Four bright fins decorate the roof of a tin toy coach, and each one runs from a red lamp lens near the roof's end towards its middle. 400,000 are needed a year.

- The roof is 0.3 mm painted sheet, straight along the fin and curved across it at 130 mm radius. Its underside can be reached during assembly.
- The lens is 8 mm wide with a round top of 4 mm radius, and stands 5.7 mm above the roof. The fin has to cover the last 2.5 mm of it.
- Measured from the fin's centre line, a hatch begins 11 mm inboard and the roof turns down 9 mm outboard. Lengthways there are 110 mm free.
- Children grip the roof here, so there may be no sharp point or open end.
- It is used indoors, wiped with a damp cloth, and has to stay bright.

I press the fin from 0.25 mm DC01 steel as a hollow arch that tapers from the lens to a small tip. The shape is open below and draws in one direction. The tip is closed by a dome of 1.1 mm radius, so no open end or point is left for fingers.

The lens sets the mouth: 9 mm wide and 6.4 mm high outside. Where the lens ends, 2.5 mm inside, the tapering walls still clear it by about 0.1 mm a side. A length of 54.5 mm gives a slender line and uses half the free roof.

Two pairs of tabs, 6 and 42 mm from the mouth, pass through the roof and fold beneath it, so both ends are held. The lower edge can stay straight, because the roof falls away by only 0.08 mm across half the mouth. The piece is too limp to tumble, so its edges are buffed before 5 µm of nickel.

The part in FreeCAD (millimetres):

```python
"""Fin."""

import FreeCAD as App
import Part
from FreeCAD import Vector

TIN = 0.25
BODY_T = 0.3
TAB_W = 3
TAB_LEG = 2.2
PLAY = 0.1  # between loose pressings and mouldings
SKIRT = 6  # a form's walls run this far past the trim line, for the tabs
FIN_L = 54.5
FIN_MOUTH, FIN_TIP, FIN_TABS = (4.5, 6.4), (1.1, 1.3), (6, 42)  # half width and height; tabs from the mouth
BOTH = (-1, 1)


def site(root, way, fold):
    return App.Placement(root, App.Rotation(fold, way.cross(fold), way, "ZXY"))


def tabs(sites, grip, t=TIN):
    """Tabs that pass through grip of other pieces and are folded flat behind them."""
    end = grip + t / 2

    def point(x, z):
        return Vector(x, -TAB_W / 2, z)

    def bend(r):
        d = r * 0.5**0.5
        return Part.Arc(point(t - r, end - t), point(t - d, end - t + d), point(t, end - t + r)).toShape()

    stem = Part.makePolygon([
        point(t / 2, end - t),
        point(t / 2, -t),
        point(-t / 2, -t),
        point(-t / 2, end - t),
    ])
    leg = Part.makePolygon([
        point(t, end + t / 2),
        point(TAB_LEG, end + t / 2),
        point(TAB_LEG, end - t / 2),
        point(t, end - t / 2),
    ])
    outline = Part.Wire(stem.Edges + [bend(1.5 * t)] + leg.Edges + [bend(t / 2)])
    tab = Part.Face(outline).extrude(Vector(0, TAB_W, 0))

    placed = []
    for place in sites:
        piece = tab.copy()
        piece.Placement = place
        placed.append(piece)
    return placed


FIN_TAPER = (FIN_MOUTH[0] - FIN_TIP[0]) / (FIN_L - FIN_TIP[0])
FIN_SITES = [
    site(
        Vector(x, s * (FIN_MOUTH[0] - TIN / 2 - FIN_TAPER * x), 0),
        Vector(0, 0, -1),
        Vector(FIN_TAPER * k, s * k, 0),
    )
    for x, k in zip(FIN_TABS, BOTH)
    for s in BOTH
]


def fin_form(inset=0):
    """A tapering arch, closed at its tip by a dome."""
    tip = FIN_L - FIN_TIP[0]
    sections = []
    for x, (half, height) in ((0, FIN_MOUTH), (tip, FIN_TIP)):
        r, spring = half - inset, height - half
        crown = Part.Arc(Vector(x, r, spring), Vector(x, 0, spring + r), Vector(x, -r, spring))
        walls = Part.makePolygon([
            Vector(x, -r, spring),
            Vector(x, -r, -SKIRT),
            Vector(x, r, -SKIRT),
            Vector(x, r, spring),
        ])
        sections.append(Part.Wire([crown.toShape()] + walls.Edges))
    arch = Part.makeLoft(sections, True)

    r, spring = FIN_TIP[0] - inset, FIN_TIP[1] - FIN_TIP[0]
    crown = Part.Arc(
        Vector(tip, 0, spring + r),
        Vector(tip, -r * 0.5**0.5, spring + r * 0.5**0.5),
        Vector(tip, -r, spring),
    )
    walls = Part.makePolygon([
        Vector(tip, -r, spring),
        Vector(tip, -r, -SKIRT),
        Vector(tip, 0, -SKIRT),
        Vector(tip, 0, spring + r),
    ])
    profile = Part.Face(Part.Wire([crown.toShape()] + walls.Edges))
    dome = profile.revolve(Vector(tip, 0, 0), Vector(0, 0, 1), 180)
    return arch.fuse(dome)


below = Part.makeBox(
    3 * FIN_L, 3 * FIN_L, 2 * SKIRT, Vector(-1.5 * FIN_L, -1.5 * FIN_L, -2 * SKIRT)
)

fin = fin_form().cut(fin_form(TIN)).cut(below)
for tab in tabs(FIN_SITES, BODY_T + PLAY):
    fin = fin.fuse(tab)

result = fin
Part.show(result)
```
